Slung under a spraying drone, this part holds the pump, flow meter and tank coupling. Datum: x from the centreline, y aft from the aircraft's centre, z up from the ground, mm.

- Hangs between two 18 mm tubes that run across at y −142 and 100, z 232, each with M4 holes at x ±22.
- Screws, M3 from below: pump (16,−1) (−32,−1) (16,54) (−32,54); coupling (±17,−98); meter (30,34) (48,34).
- These units stand at z 222, and weigh half a kilogram together.
- The tank's four feet hang down to z 236 at (±56,−112) and (±56,4), 24 across.
- A radar's bracket lies below, up to z 210, ahead of y −80.
- Pesticide will drip in and must run out. Stones and stubble come from below.
- 2,000 a year.

The tray lives in pesticide and carries little, so polypropylene suits it: it resists the chemicals, is light and costs little. It is moulded as an open box with 2.2 mm walls and 0.5° of draft, fed in the middle of its floor.

Its length comes from the tubes. The end walls meet their inner faces at y −133 and 91, and four M4 holes there let bolts pass straight through tube and wall. These holes lie across the mould's draw, so they are drilled in a jig, which saves two slides.

The box is 150 mm wide, which takes the tank's feet inside its walls with 14 mm below them. The walls rise to z 272, so they shield the pump from stubble and stiffen the thin floor. The underside at z 220 clears the radar's bracket by 10 mm. Eight 3.4 mm holes take the screws, and four 10 mm drains near the corners let spills out.

CAD program (CadQuery, mm):

```python
"""Pump tray."""

import math
import cadquery as cq

SIDES = (1, -1)
CLEAR = {3: 3.4, 4: 4.5, 5: 5.5, 6: 6.6}  # clearance holes, ISO 273
OUTLET_Y = -98
LEG_Y = (-142, 100)
BRACE_Z = 232
BRACE_D = 18
TRAY_HALF, TRAY_BOTTOM, TRAY_TOP, TRAY_WALL, TRAY_DRAFT, TRAY_BOLT = 75, 220, 272, 2.2, 0.5, 22
TRAY_FLOOR = TRAY_BOTTOM + TRAY_WALL
PUMP_AT = (-8, -46, 249)
PUMP_FEET = [(s * 24, y) for y in (45, 100) for s in SIDES]
METER_AT = (39, 34)
COUPLING_SCREW = 17


def tan(angle):
    return math.tan(math.radians(angle))


TRAY_Y = (LEG_Y[0] + BRACE_D / 2, LEG_Y[1] - BRACE_D / 2)
TRAY_SCREWS = [
    *((PUMP_AT[0] + x, PUMP_AT[1] + y) for x, y in PUMP_FEET),
    *((s * COUPLING_SCREW, OUTLET_Y) for s in SIDES),
    (METER_AT[0] - 9, METER_AT[1]),
    (METER_AT[0] + 9, METER_AT[1]),
]
TRAY_DRAINS = [(s * 55, y) for y in (-110, 80) for s in SIDES]


def tray_block(inset, bottom):
    """The tray's outline, moved inward and drafted from the rim down to a level."""
    grow = (TRAY_TOP - BRACE_Z) * tan(TRAY_DRAFT) - inset
    width = 2 * (TRAY_HALF + grow)
    length = TRAY_Y[1] - TRAY_Y[0] + 2 * grow
    outline = cq.Sketch().rect(width, length).vertices().fillet(12 - inset)
    return (
        cq.Workplane("XY", origin=(0, sum(TRAY_Y) / 2, TRAY_TOP))
        .placeSketch(outline)
        .extrude(bottom - TRAY_TOP, taper=TRAY_DRAFT)
    )


def tray_moulding():
    tray = tray_block(0, TRAY_BOTTOM).cut(tray_block(TRAY_WALL, TRAY_FLOOR))
    for places, d in ((TRAY_SCREWS, CLEAR[3]), (TRAY_DRAINS, 10)):
        holes = (
            cq.Workplane("XY", origin=(0, 0, TRAY_BOTTOM))
            .pushPoints(places)
            .circle(d / 2)
            .extrude(TRAY_WALL)
        )
        tray = tray.cut(holes)
    return tray


def make_pump_tray():
    tray = tray_moulding()
    for y, way in zip(TRAY_Y, SIDES):
        holes = (
            cq.Workplane("XZ", origin=(0, y, BRACE_Z))
            .pushPoints([(s * TRAY_BOLT, 0) for s in SIDES])
            .circle(CLEAR[4] / 2)
            .extrude(-way * (TRAY_WALL + 1))
        )
        tray = tray.cut(holes)
    return tray


result = make_pump_tray()
```
